- Protects the bearing of a powered robot wheel when the loose wheel is dropped flat onto its outboard face.
- The drop: 1.8 kg from 100 mm. About 0.8 kg of that hangs on the far side of the bearing, which should see no more than about 1 kN.
- It sits on a flat aluminium cap of Ø50. From that cap's face and axis: a centring boss, Ø22 and 1.5 high; four screw recesses, Ø5, on a Ø43 circle, which must stay open.
- It may stand up to 10 mm proud of the cap.
- Mud, water and grit; it turns with the wheel.
- 1,000 a year.

The fall brings 1.8 × 9.81 × 0.1 = 1.8 J. To keep the force down, the stop needs travel, so I use a flat ring of natural rubber 5 mm thick. Cut from sheet with a steel-rule die, it needs no mould.

The travel depends on the rubber's hardness, so the sheet must be about 50 Shore A: on this ring's 528 mm² that should give 2 to 2.5 mm. At 70 Shore A the bearing would see nearly 1.2 kN.

If it gives 2 mm, the peak is about 2 × 1.8/0.002 = 1.8 kN. The bearing passes only what stops the 0.8 kg behind it: 1.8 × 0.8/1.8 = 0.8 kN, perhaps 0.9 as rubber stiffens. That remains to be tested.

The Ø22 hole fits the boss, which centres the ring for gluing. With 2.5 mm of squeeze the rubber still stands 1 mm above the boss, so metal doesn't strike. The outside is Ø34, which leaves 2 mm to the screw recesses; the cap comes off with the ring in place.

CAD program (build123d, mm):

```python
"""Bumper."""

from build123d import *

CAP_BOSS = (22, 1.5)  # centres the bumper
BUMPER_D = 34
BUMPER_T = 5  # gives 2 in a fall of 100 onto that side, and passes 0.9 kN to the bearing
UP = (Align.CENTER, Align.CENTER, Align.MIN)

with BuildPart() as bumper:
    Cylinder(BUMPER_D / 2, BUMPER_T, align=UP)
    Cylinder(CAP_BOSS[0] / 2, BUMPER_T, align=UP, mode=Mode.SUBTRACT)

result = bumper.part
```
